Bottom plate of a round sail canister held between four corner rails. Datum: axis, and the case's lower face (z = 0); mm.

- Rails: inner faces 41.5 from both centre planes.
- Case above: bore 107, outside 110, M3 threads at (±37, ±44.5) and (±44.5, ±37). Bolts for the second set come up through spacers with 5 mm spigots, shoulders at z -6.
- Telescope post on the axis, its foot at z 0: hexagon 13.8 across flats, two of them square to x, and 15.6 across its rounded corners; three M2.5 threads on radius 4.3, one of them at +y. Its 29.9 mm sliding stages rest at z 3.
- Heater seat against the underside, z -3: M2.5 at (16.8, ±6). Cords pass up the axis and pull it upward with 110 N.
- A switch passes at x 19 to 42.5, y 9.5 to 14.6.
- Upright 2.5 mm lock pin at (-6.4, -20.3), 1 N sideways.
- Ground screws from below: M3 at (0, ±40), M2.5 at (-20.5, 5.7).
- Launch: 59 N. Two a year.

Everything in the canister is located from this plate, so I mill it in one piece from 7075.

The plate is 3 mm thick. Only the four corners go down another 3, to meet the spacers, which also gives the M3 countersinks 6 mm of metal. Corner notches at 41.48 and 41.43 fit between the rails.

A ring 106.9 mm across and 1.5 high centres the case. In the middle a 30 mm boss, 3 high, is the seat for the sliding stages. Its hexagonal socket, 14 across flats, keeps the post from turning, so the three small countersunk screws only hold it down.

The boss grows a rounded lobe toward the lock pin, which is then gripped over 6 mm instead of 3. The cords have a 2.5 mm hole. Their pull presses the heater seat against the plate, so its two M2.5 threads carry little. A 26 × 7 window clears the switch, and 3.4 and 6 mm holes let the ground screws out.

CAD program (CadQuery, mm):

```python
"""Base. Here z = 0 is the plate's underside; the case's lower face, the brief's datum, is at z = 3."""

import math
import cadquery as cq

CLEAR = {2: 2.4, 2.5: 2.9, 3: 3.4}
SUNK_HEAD = 2.24  # ISO 10642: head over thread
LEAD_IN = 0.3
PLAY = 0.1
PRESS = 0.02
CORNER_R = 1.5
HALF = 50
RAIL = 8.5
RAIL_IN = HALF - RAIL
BOLT_NEAR, BOLT_FAR = 37, 44.5
CASE_R, CASE_WALL = 55, 1.5
BORE_R = CASE_R - CASE_WALL
FOOT_Z = 33
BASE_Z = 36
SEAM_Z = 39
LUG = 49
LUG_CUT = 2.8
NOTCH_X, NOTCH_Y, NOTCH_RELIEF = RAIL_IN - 0.02, RAIL_IN - 0.07, 0.9
FOOT_EDGE, FOOT_HEEL = 35, (31.5, 43.5)
SPIGOT_W, SPIGOT_H, BOSS_D, BOSS_H = 2, 1.5, 30, 3
SPACER_SPIGOT = (5, 3)
POST_AF = 14
POST_SCREW_R = 4.3
CORD_HOLE = 2.5
HUB_R = 24
HUB_FLAT = 21.5
FLAT_ANGLE = 90 + math.degrees(math.acos(HUB_FLAT / HUB_R))
WINDING_R = 21.25
HUB_PIN = (2.5, 26)
HUB_PIN_BOSS = 8
HUB_PIN_ANGLE = FLAT_ANGLE + 136  # the lock pin stands in a hole of the tape hub above this plate, 1 degree ahead of that hole's centre, so that the hub bears on it
LOCK_ANGLE, LOCK_ACCESS, STOW_SCREWS = FLAT_ANGLE + 48, 6, [(0, -40), (0, 40)]
SEAT_W = 19
SEAT_SCREWS = [(16.8, -6), (16.8, 6)]
SWITCH_T = 5.1
STATUS_X = 27


def turned_by(point, angle):
    """The point turned about the z axis."""
    c, s = math.cos(math.radians(angle)), math.sin(math.radians(angle))
    return (point[0] * c - point[1] * s, point[0] * s + point[1] * c, *point[2:])


def circle_of(radius, count, start=0):
    return [turned_by((radius, 0), start + k * 360 / count) for k in range(count)]


def corners(x, y):
    return [(-x, -y), (-x, y), (x, -y), (x, y)]


def lugged(reach, height):
    """The case's circle with four corner lugs, each notched for its rail."""
    reliefs = (
        cq.Workplane("XY")
        .pushPoints(corners(NOTCH_X + NOTCH_RELIEF, NOTCH_Y + NOTCH_RELIEF))
        .circle(CORNER_R)
        .extrude(height)
    )
    return (
        cq.Workplane("XY")
        .polyline([(0, 0), (reach, 0), (reach, NOTCH_Y - LUG_CUT), (reach - LUG_CUT, NOTCH_Y), (NOTCH_X, NOTCH_Y), (NOTCH_X, reach - LUG_CUT), (NOTCH_X - LUG_CUT, reach), (0, reach)])
        .close()
        .extrude(height)
        .mirror("YZ", union=True)
        .mirror("XZ", union=True)
        .union(cq.Workplane("XY").circle(CASE_R).extrude(height))
        .cut(reliefs)
    )


def sunk(d):
    """Hole and countersink diameter for an ISO 10642 screw."""
    return dict(diameter=CLEAR[d], cskDiameter=SUNK_HEAD * d, cskAngle=90)


def facing_down(z):
    """A plane seen from below: its y runs against the part's y."""
    return cq.Workplane(cq.Plane(origin=(0, 0, z), xDir=(1, 0, 0), normal=(0, 0, -1)))


EAR_SCREWS = corners(BOLT_NEAR, BOLT_FAR)
THROUGH_BOLTS = corners(BOLT_FAR, BOLT_NEAR)
POST_SCREWS = circle_of(POST_SCREW_R, 3, 90)
LOCK_AT = turned_by((WINDING_R, 0), LOCK_ANGLE)
HUB_PIN_AT = turned_by((WINDING_R, 0), HUB_PIN_ANGLE)
STATUS_WINDOW, STATUS_WINDOW_X = (26, SWITCH_T + 1.9), STATUS_X + 4  # passes the switch with its lever
STATUS_Y = SEAT_W / 2 + SWITCH_T / 2

thick = SEAM_Z - BASE_Z
feet = (
    cq.Workplane("XY")
    .polyline([FOOT_HEEL[::-1], (LUG, FOOT_EDGE), (LUG, LUG), (FOOT_EDGE, LUG), FOOT_HEEL])
    .close()
    .extrude(FOOT_Z - BASE_Z)
    .mirror("YZ", union=True)
    .mirror("XZ", union=True)
    .intersect(lugged(LUG, FOOT_Z - BASE_Z))
)

# spigot for the case, boss and socket for the telescope, and a lobe for the hub's lock pin
top = cq.Workplane("XY", origin=(0, 0, thick))
spigot_r = BORE_R - PLAY / 2
spigot = (
    top.circle(spigot_r)
    .extrude(SPIGOT_H)
    .faces(">Z")
    .edges()
    .chamfer(LEAD_IN)
    .faces(">Z")
    .workplane()
    .hole(2 * (spigot_r - SPIGOT_W))
)
lobe = (
    cq.Workplane("XY", origin=(WINDING_R / 2, 0, thick))
    .slot2D(WINDING_R + HUB_PIN_BOSS, HUB_PIN_BOSS)
    .extrude(BOSS_H)
)
boss = (
    cq.Workplane("XY", origin=(0, 0, thick))
    .circle(BOSS_D / 2)
    .extrude(BOSS_H)
    .union(lobe)
    .edges("|Z")
    .edges("<X")
    .fillet(HUB_PIN_BOSS / 2)
    .rotate((0, 0, 0), (0, 0, 1), HUB_PIN_ANGLE)
)
# a hexagon with two flats square to x
socket = (
    cq.Workplane("XY", origin=(0, 0, thick))
    .polygon(6, POST_AF, circumscribed=True)
    .extrude(BOSS_H)
    .edges("|Z")
    .fillet(CORNER_R)
)
window = (
    cq.Workplane("XY", origin=(STATUS_WINDOW_X, STATUS_Y, 0))
    .rect(*STATUS_WINDOW)
    .extrude(thick)
    .edges("|Z")
    .fillet(CORNER_R)
)

base = lugged(LUG, thick).union(feet).union(spigot).union(boss).cut(socket).cut(window)

for d, places in ((CORD_HOLE, [(0, 0)]), (2.5, SEAT_SCREWS), (SPACER_SPIGOT[0], THROUGH_BOLTS), (CLEAR[3], STOW_SCREWS), (LOCK_ACCESS, [LOCK_AT]), (HUB_PIN[0] - PRESS, [HUB_PIN_AT])):
    base = (
        base.copyWorkplane(cq.Workplane("XY", origin=(0, 0, thick + BOSS_H)))
        .pushPoints(places)
        .hole(d)
    )
base = (
    base.copyWorkplane(facing_down(0))
    .pushPoints([(x, -y) for x, y in POST_SCREWS])
    .cskHole(depth=thick, **sunk(2.5))
)
base = (
    base.copyWorkplane(facing_down(FOOT_Z - BASE_Z))
    .pushPoints([(x, -y) for x, y in EAR_SCREWS])
    .cskHole(**sunk(3))
)

result = base
```
